- Clamps an air cylinder's tube to the side of an actuator's housing. 4,000 a year, in plain view, damp air.
- Datum: the tube's axis and the housing's side face.
- Tube 52.6 mm outside, with a lip 57.94 mm across whose outer face stands 0.9 mm above the housing. The ring bears on the lip only.
- Four 8-32 screws, 19.05 mm long with 6.86 mm heads, in a square on a 66 mm circle. The housing's threads are 12 mm deep. Tightened to 2.26 N m.
- The housing's side is 65 mm wide, centred on the axis, and its top edge is 32.35 mm above the axis. The ring stays inside both.
- Pull from the tube: 6.7 kN at worst.

Four thousand flat rings a year with five holes each repay a press tool, so the ring is pressed from iron-copper-carbon powder, sintered and nickel plated. Bore, holes and outline all run straight through, which lets the die form them in one stroke. Narrow chamfers with a small land suit the punches.

The 52.9 mm bore slides over the tube and leaves a wide enough overlap on the lip. At 7.9 mm thick, the ring lets the screws reach 19.05 - 7.9 - 0.9 = 10.25 mm into the housing, short of the thread's end. Each screw clamps about 2.7 kN, 10.8 kN in all, well above the pull.

The outline is 63.5 mm across its bowed sides, inside the housing's 65. The corners reach out to 75.4 mm to surround the 4.6 mm screw holes, and are cut off there.

The part in build123d (millimetres):

```python
"""Retainer ring, along Z from the face that bears on the tube's lip, 0.9 mm above the housing's side."""

from math import sqrt
from build123d import *

BOLT_CIRCLE = 66
BOLT_SQUARE = BOLT_CIRCLE / sqrt(2)
PM_CHAMFER, PM_LAND = 0.4, 0.2  # edge of a pressed powder part
TUBE_D = 52.6
RING_T, RING_ACROSS, RING_CORNERS, RING_FLAT = 7.9, 63.5, 75.4, 6.1
RING_BORE, RING_HOLE = TUBE_D + 0.3, 4.6


def ring_outline():
    """Four bowed sides and four cut corners."""
    near, far = (RING_CORNERS - RING_FLAT) / 2 / sqrt(2), (RING_CORNERS + RING_FLAT) / 2 / sqrt(2)
    with BuildSketch(mode=Mode.PRIVATE) as outline:
        with BuildLine():
            for turn in range(0, 360, 90):
                a, b, c, d = (Vector(p).rotate(Axis.Z, turn) for p in ((far, -near), (RING_ACROSS / 2, 0), (far, near), (near, far)))
                ThreePointArc(a, b, c)
                Line(c, d)
        make_face()
    return outline.sketch


outline = ring_outline()
with BuildPart() as ring:
    with BuildSketch():
        add(outline)
        offset(amount=-PM_LAND)
        Circle(RING_BORE / 2 + PM_LAND, mode=Mode.SUBTRACT)
    extrude(amount=RING_T)
    chamfer(ring.edges().group_by(Axis.Z)[0] + ring.edges().group_by(Axis.Z)[-1], PM_CHAMFER)
    with BuildSketch(Plane.XY.offset(PM_CHAMFER)):
        add(outline)
        Circle(RING_BORE / 2, mode=Mode.SUBTRACT)
    extrude(amount=RING_T - 2 * PM_CHAMFER)
    with Locations((0, 0, RING_T)):
        with GridLocations(BOLT_SQUARE, BOLT_SQUARE, 2, 2):
            Hole(RING_HOLE / 2)

result = ring.part
```
